A window cleaning robot sucks air from two pads, at x = ±75 mm, through a flat duct to a fan at x = 0; this piece closes the duct from above, against up to 5000 Pa of suction. In heights above the glass, the duct's rim is at 25.2 and takes 1.5 mm foam; inside, the duct is 26 mm wide, with round ends of 19.5 mm radius. Four posts at x = ±26, y = ±20.5 end at 26.2 and take 2.9 mm screws, which also hold the fan's feet. At each end a 20 mm gearbox nose passes into the duct, and the gearbox's underside is at 29.2, save for its worm housing, which starts 22 mm to one side of the nose's axis and comes down to 28.2. The fan's intake, 24.4 mm in bore, ends at 29.2 too. Foam rings of 24.4 x 33 x 1.5 mm seal all three. A tube of 2.5 mm bore takes the pressure near x = 33, y = -7. Yearly need: 60,000.

Suction pulls the lid onto its seal, so stiffness matters little: across the 26 mm channel a 2 mm plate sees 6 x (0.005 x 26² / 8) / 2² = 0.6 MPa. ABS, moulded in one straight pull, is enough.

The plate rests on the four posts, which leaves 1 mm for the 1.5 mm foam whatever the screws' torque. The ends reach 72 mm beyond the screws and could lift. Three pads at each end therefore stop 0.1 mm under the gearbox. A level plate would touch the worm housing before that: its top is at 28.2 as well, and its rim reaches 23 mm from the nose's axis, 1 mm under the housing, with no gap. The top of each round end is therefore stepped down by 0.3 mm from a radius of 21.5 mm outward, save where the channel joins it, which keeps its full 2 mm. The pads then meet the gearbox first, with 0.2 mm to spare at the rim.

Below, a lip 3 mm deep, with 0.25 mm of play, locates the foam on the lid and the lid in the duct. Above, a 24.2 mm spigot enters the fan's intake and centres its foam ring; the hole in it is 21.4 mm. Holes of 20.6 mm clear the gearbox noses.

A 3.1 mm nipple with a 1 mm hole stretches the pressure tube, so it needs no clip.

The part in CadQuery (millimetres):

```python
"""Duct lid."""

import math
import cadquery as cq

DISC_X = 75  # each disc's axis from the middle
WALL = 2
DRAFT = 1
CLEAR = 3.2
TOWER_D = 9.4
AXIS_Z = 35.5  # worm axis, middle of the wheel and split of the gearbox
CASE_DEEP = 6.3
CASE_BOSS_D = 20
DUCT_R = 21.5
DUCT_HALF = 15
LID_Z = 26.2
LID_TOP = LID_Z + WALL
GASKET_LAP = 1.5
FOAM_RING = (24.4, 33, 1.5)
SPIGOT_PLAY, SPIGOT_T, SPIGOT_H = 0.25, 1.4, 3  # the lip that locates the gasket on the lid, and the lid in the duct
STOP_R, STOP_D, STOP_PLAY = 19.5, 3, 0.1  # pads by which the gearboxes keep the lid's ends down
RIM_R, RIM_DROP = 21.5, 0.3  # beyond this radius the round ends are lower, clear of the worm housings
LEGS = [(x, y) for x in (26, -26) for y in (20.5, -20.5)]
TAP_AT, TAP_D, TAP_Z = (33, -7), 3, 33.5  # nipple for the pressure tube
EYE_R = 10.7
DISCS = [(DISC_X, 0), (-DISC_X, 0)]


def tan(angle):
    return math.tan(math.radians(angle))


def polar(radius, angle):
    return radius * math.cos(math.radians(angle)), radius * math.sin(math.radians(angle))


def post(x, y, d, start, end, draft=DRAFT):
    """A boss or a cored hole along Z: d across at the level start, narrowing toward the level end."""
    height = abs(end - start)
    return cq.Workplane(
        obj=cq.Solid.makeCone(
            d / 2, d / 2 - height * tan(draft), height, cq.Vector(x, y, start), cq.Vector(0, 0, end - start)
        )
    )


def dumbbell(grow, start, end, draft=DRAFT):
    """The duct's outline: round above each disc, with a waist between."""
    body = (
        cq.Workplane(cq.Plane((0, 0, start), (1, 0, 0), (0, 0, end - start)))
        .rect(2 * DISC_X, 2 * (DUCT_HALF + grow))
        .extrude(abs(end - start), taper=draft)
    )
    for x, y in DISCS:
        body = body.union(post(x, y, 2 * (DUCT_R + grow), start, end, draft))
    return body


lid = (
    cq.Workplane("XY", origin=(0, 0, LID_Z))
    .rect(2 * DISC_X, 2 * (DUCT_HALF + GASKET_LAP))
    .extrude(WALL)  # the waist keeps its full thickness
    .pushPoints(DISCS)
    .circle(DUCT_R + GASKET_LAP)
    .extrude(WALL - RIM_DROP)
    .pushPoints(DISCS)
    .circle(RIM_R)
    .extrude(WALL)
    .pushPoints([(x, 0) for x, y in LEGS if y > 0])
    .slot2D(2 * LEGS[0][1] + TOWER_D, TOWER_D, 90)
    .extrude(WALL)
)

lip = dumbbell(-WALL - SPIGOT_PLAY, LID_Z, LID_Z - SPIGOT_H, 4).cut(
    dumbbell(-WALL - SPIGOT_PLAY - SPIGOT_T, LID_Z - SPIGOT_H, LID_Z)
)
lid = lid.union(lip)

for end in (1, -1):
    for a in (0, 120, 240):
        x, y = polar(STOP_R, a)
        lid = lid.union(post(end * (DISC_X + x), end * y, STOP_D, LID_TOP, AXIS_Z - CASE_DEEP - STOP_PLAY))

lid = lid.union(post(0, 0, FOAM_RING[0] - 0.2, LID_TOP, LID_TOP + 2.8))  # spigot for the fan
lid = lid.union(post(*TAP_AT, TAP_D + 0.1, LID_TOP, TAP_Z))

lid = (
    lid.copyWorkplane(cq.Workplane("XY", origin=(0, 0, TAP_Z)))
    .pushPoints([(0, 0)])
    .hole(2 * EYE_R)
    .pushPoints(DISCS)
    .hole(CASE_BOSS_D + 0.6)
    .pushPoints(LEGS)
    .hole(CLEAR)
    .pushPoints([TAP_AT])
    .hole(1)
)

result = lid
```
